- Sits on a small motor's shaft and drives the roller that spins the ball in a soccer robot.
- Shaft: 2 mm across with a flat 0.2 mm deep. It stands 5.4 mm out of the plate that carries the motor; that plate's outer face is the datum.
- Driven gear: module 0.5, 30 teeth, 20° pressure angle, on an axis 16.5 mm away. Its teeth lie from 3.4 to 5.4 mm above the datum.
- Torque 0.015 N m at the current limit, at about 8,300 rpm, with sudden stops when the ball jams.
- It must come off the shaft for a motor change, with a hand tool.
- Need: 16 a year.

The centre distance settles the teeth: 2 x 16.5 / 0.5 = 66 in the pair, so 36 here, 19 mm over the tips. The tooth force is only 0.015 / 0.009 = 1.7 N, so a 2 mm face is ample. Free-cutting brass is easily turned and hobbed in a batch of 16.

The teeth sit at the outer end, in line with the driven gear. The 3 mm below them become a hub, 8 mm across, which ends 0.4 mm above the plate and so cannot rub.

An M2 set screw goes through the hub's side, 1.6 mm from its end, and bears on the shaft's flat. The flat lies 0.8 mm from the axis, so the torque is 0.015 / 0.0008 = 19 N there. A press fit would hold as well, but would not come off with a hand tool. The teeth are thinned by 0.05 mm, which keeps the pair from binding.

The part in FreeCAD (millimetres):

```python
"""Dribbler motor gear.

The hub's end is z = 0, 0.4 mm above the motor's plate, and the teeth lie toward -z, away from the plate.
"""

import math
import FreeCAD as App
import Part
from FreeCAD import Vector


def sin(degrees):
    return math.sin(math.radians(degrees))


def cos(degrees):
    return math.cos(math.radians(degrees))


def polar(radius, degrees):
    return Vector(radius * cos(degrees), radius * sin(degrees), 0)


BACKLASH = 0.05
BAR_MODULE = 0.5
DRIBBLER_TEETH = 36
DRIBBLER_SHAFT = 2
SMALL_HUB_D = 8
SMALL_HUB_L = 3
SMALL_GEAR_W = 2
SET_SCREW_AT = 1.6


def gear_teeth(module, teeth):
    """Involute spur teeth, 20 degrees, one tooth on +x."""
    pitch = module * teeth / 2
    base, tip, root = pitch * cos(20), pitch + module, pitch - 1.25 * module
    start = max(base, root)

    def involute(radius):
        angle = math.acos(base / radius)
        return math.tan(angle) - angle

    def half(radius):
        return math.degrees((math.pi * module / 2 - BACKLASH) / (2 * pitch) + involute(pitch) - involute(max(radius, base)))

    step = 360 / teeth
    edges = []
    for i in range(teeth):
        middle = i * step
        low_start, low_pitch, low_tip = [polar(r, middle - half(r)) for r in (start, pitch, tip)]
        high_start, high_pitch, high_tip = [polar(r, middle + half(r)) for r in (start, pitch, tip)]
        low_root = polar(root, middle - half(start))
        high_root = polar(root, middle + half(start))
        next_root = polar(root, middle + step - half(start))
        edges += [
            Part.LineSegment(low_root, low_start).toShape(),
            Part.Arc(low_start, low_pitch, low_tip).toShape(),
            Part.LineSegment(low_tip, high_tip).toShape(),
            Part.Arc(high_tip, high_pitch, high_start).toShape(),
            Part.LineSegment(high_start, high_root).toShape(),
            Part.Arc(high_root, polar(root, middle + step / 2), next_root).toShape(),
        ]
    return Part.Face(Part.Wire(edges))


def bore(shape, point, way, d, depth):
    """Cuts a flat-bottomed hole from a point along a direction."""
    return shape.cut(Part.makeCylinder(d / 2, depth, point, way))


teeth = DRIBBLER_TEETH
shaft = DRIBBLER_SHAFT
length = SMALL_HUB_L + SMALL_GEAR_W

hub = Part.makeCylinder(SMALL_HUB_D / 2, SMALL_HUB_L, Vector(0, 0, -SMALL_HUB_L))
profile = gear_teeth(BAR_MODULE, teeth).translated(Vector(0, 0, -length))
gear = hub.fuse(profile.extrude(Vector(0, 0, SMALL_GEAR_W))).removeSplitter()
gear = bore(gear, Vector(0, 0, -length - 1), Vector(0, 0, 1), shaft, length + 2)
gear = bore(gear, Vector(0, 0, -SET_SCREW_AT), Vector(1, 0, 0), 2, SMALL_HUB_D)

result = gear
Part.show(result)
```
